A drone's thin domed lid needs a stiff rim that presses a foam seal and carries the hinge, two stay cords and the keepers for two latches. Take the centre of the rim's underside as datum, with y to the rear. The lid's inside is a sphere of radius 209.1 mm, centred 141.3 mm below. The seal, 6.5 mm wide, starts at radius 143 mm, at y = 136.5 by the hinge, and pushes up with 20 N. The hinge has 2 mm rivets at (±13, 148), and the 2 mm cords pull with up to 61 N at (±134.9, 33.6). The latches are 4 mm hooks turning about x = ±126 mm, from forward to outward, and reaching 20 mm; when shut, their undersides stand 2.5 mm above the datum. Battery corners stand up inside to radius 138.3 mm. It works outdoors; 300 are needed a year.

The rim must be flat, stiff and light, so I rout it from 3 mm phenolic laminate, which needs no mould. The outside is 307.6 mm across and bevelled at 41°, which follows the dome to about a tenth of a millimetre and gives the glue a wide face.

The 286 mm bore clears the battery corners. It is cut off straight at y = 132 to carry the seal past the hinge, and at x = ±137 so that the hooks overlap the ring. Small lugs reach inward round the two cord holes.

Each hook arrives from the front, so on that side a ramp climbs 2.3 mm over 15 mm, about 9°. Past its top lies a round groove 0.5 mm deep, into which the seal's push settles the hook. Only 0.7 mm is left under the low end of the ramp, but the hook carries no load there.

The model, in CadQuery:

```python
"""Lid ring. Stiffens the lid's rim, presses the gasket, and carries hinge and stays. On each side a hook rides up a ramp and drops into a groove.

The ring's underside is at z = 0. FLANGE_Z, DOME_TOP, DOME_CENTRE, RING_Z and the height in under_dome count from a plane 55.3 mm lower.
"""

import math
import cadquery as cq

GLUE = 0.15  # bond line
FLANGE_Z = 50.8
DOME_R = 210
DOME_TOP = 124
DOME_CENTRE = DOME_TOP - DOME_R
LID_WALL = 0.9
KNUCKLE_D = 4.5
CUTTER_R = 1.6
RIVET_HOLE = 2.1
HINGE_RIVETS = ((-13, 148), (13, 148))
RING_Z = FLANGE_Z + KNUCKLE_D
RING_T, RING_BORE, RING_LAND, RING_BEVEL, RING_CHORD = 3, 286, 0.25, 41, 132
LUG_R, LUG_EDGE, LUG_BLEND = 20, 5, 4  # lugs inside the seal, round the cord holes
LATCH_R = 126
LATCH_REACH = 20
KEEPER_X, RAMP_X, RAMP_FROM, RAMP_L, RAMP_DROP, DETENT, DETENT_D = 137, 148, 4, 15, 2.3, 0.5, 4.76
STAY_R, STAY_ANGLES = 139, (14, 166)  # the cord holes
STAY_HOLE = 2.2


def polar(radius, angle):
    return radius * math.cos(math.radians(angle)), radius * math.sin(math.radians(angle))


def half_section(outline):
    """A turned piece's section through its z axis, from (diameter, z) corners."""
    return cq.Workplane("XZ").polyline([(d / 2, z) for d, z in outline]).close()


RING_EYES = [polar(STAY_R, a) for a in STAY_ANGLES]


def opening(d, eye_angles, chord, width):
    """A round opening with a chord at the hinge, and flats at the sides; a lug reaches into it round each eye."""
    limits = cq.Workplane().box(width, 2 * d, RING_T, centered=(True, False, False)).translate((0, chord - 2 * d, 0))
    body = cq.Workplane().circle(d / 2).extrude(RING_T).intersect(limits)
    lug = cq.Workplane().center(STAY_R + LUG_R - LUG_EDGE, 0).circle(LUG_R).extrude(RING_T)
    for angle in eye_angles:
        body = body.cut(lug.rotate((0, 0, 0), (0, 0, 1), angle))
    return body.edges("|Z").fillet(LUG_BLEND)


def under_dome(z):
    """The radius of the lid's inside at that height."""
    return math.sqrt((DOME_R - LID_WALL) ** 2 - (z - DOME_CENTRE) ** 2)


RING_D = 2 * round(under_dome(RING_Z + RING_LAND) - GLUE, 1)
RING_TOP_D = RING_D - 2 * (RING_T - RING_LAND) * math.tan(math.radians(RING_BEVEL))
RAMP_END = RAMP_FROM + RAMP_L + 2 * CUTTER_R

ramp = (
    cq.Workplane("YZ", origin=(LATCH_R, 0, 0))
    .polyline([(-RAMP_FROM, 0), (-RAMP_END, 0), (-RAMP_END, -RAMP_DROP), (-RAMP_FROM - RAMP_L, -RAMP_DROP)])
    .close()
    .extrude(RAMP_X - LATCH_R)
    .edges("|Z").edges(">X")
    .fillet(CUTTER_R)
)
groove = (
    cq.Workplane("XZ", origin=(LATCH_R, 0, DETENT_D / 2 - DETENT))
    .lineTo(0, DETENT_D / 2)
    .lineTo(LATCH_REACH, DETENT_D / 2)
    .tangentArcPoint((DETENT_D / 2, -DETENT_D / 2))
    .close()
    .revolve(360, (0, 0, 0), (1, 0, 0))
)
keeper = ramp.union(groove).translate((0, 0, RING_T))

ring = (
    half_section([(0, 0), (RING_D, 0), (RING_D, RING_LAND), (RING_TOP_D, RING_T), (0, RING_T)])
    .revolve(360, (0, 0, 0), (0, 1, 0))
    .cut(opening(RING_BORE, STAY_ANGLES, RING_CHORD, 2 * KEEPER_X))
    .cut(keeper)
    .cut(keeper.mirror("YZ", (0, 0, 0)))
    .faces(">Z").workplane(origin=(0, 0, 0))
    .pushPoints(HINGE_RIVETS)
    .hole(RIVET_HOLE)
    .pushPoints(RING_EYES)
    .hole(STAY_HOLE)
)

result = ring
```
